A robot arm's gripper hangs on a forearm and a levelling rod, and this upright piece joins them to the gripper's body. Its datum is the wrist axis, with x to the rear and y up: it must hold the forearm's M3 screw at (0, 0) and the rod's M3 screw at (-6.3, 19.5) mm, where about 1 N acts. The body is two level plates 3 mm thick and 2.5 mm apart, centred on y = 0, each with a slot from x = -6.1 to 6.1; a servo's flank and the slots' outer edges leave 3.2 mm for the piece's thickness, and the plates are screwed together once it is in place. Grooves 0.3 mm deep in the plates' facing sides open the gap to 3.1 mm where the forearm's screw passes between them. The yearly number is 2,000.

The two plates can do the fastening if the piece is shaped as a key between them. I cut it from 3 mm cast acrylic by laser, which fits the 3.2 mm space.

Its middle is a block 12 mm long and 8.5 mm high. It fills both slots and the gap, and stops the piece sliding fore and aft. Wings 2.5 mm high reach out to 24 mm overall and are trapped between the plates, so it can neither lift out nor drop. Chamfers of 0.4 mm help the block into the slots.

A neck 5.6 mm wide rises to the rod's screw and ends in a 9 mm eye, with 3.2 mm of wall round the hole. The lever from wrist to rod is 20.5 mm.

Both holes are 2.6 mm. The M3 screws form their threads here, and forearm and rod turn on them.

CAD program (OpenSCAD, mm):

```openscad
// Right wrist.

$fn = 96;

T = 3.0;  // cast acrylic sheet, bought between 2.9 and 3.1
BITE_D = 2.6;  // an M3 screw forms its own thread here, which grips it and keeps a pivot's end play set
LEAD_IN = 0.4;  // chamfer at the tip of each tab
EAR_T = 2.5;
SPACER_D = 9.0;
// from the wrist axis to the rod's screw: length, and angle up from the rear with the gripper at its dip
FRONT_ARM = 20.5;
FRONT_ANGLE = 122.0;
GRIP_DIP = 14.0;  // the rods hold the jaws this far nose down
// keys
WRIST_L = 12.0;
WRIST_KEY_L = 24.0;
WRIST_NECK_W = 5.6;
WRIST_H = EAR_T + 2 * T;

function polar(length, angle, start = [0, 0]) =
    start + length * [cos(angle), sin(angle)];

module holes(diameter, places) {
    for (place = places)
        translate(place) circle(d = diameter);
}

// A strip whose ends stand out as tabs, each with its lead-in.
module tongue(length, width) {
    hull() {
        square([length - 2 * LEAD_IN, width], center = true);
        square([length, width - 2 * LEAD_IN], center = true);
    }
}

module wrist_block() {
    tongue(WRIST_L, WRIST_H);
    square([WRIST_KEY_L, EAR_T], center = true);
}

angle = FRONT_ANGLE - GRIP_DIP;
lug = polar(FRONT_ARM, angle);

linear_extrude(height = T)
    difference() {
        union() {
            wrist_block();
            rotate(angle)
                translate([0, -WRIST_NECK_W / 2])
                    square([FRONT_ARM, WRIST_NECK_W]);
            holes(SPACER_D, [lug]);
        }
        holes(BITE_D, [[0, 0], lug]);
    }
```
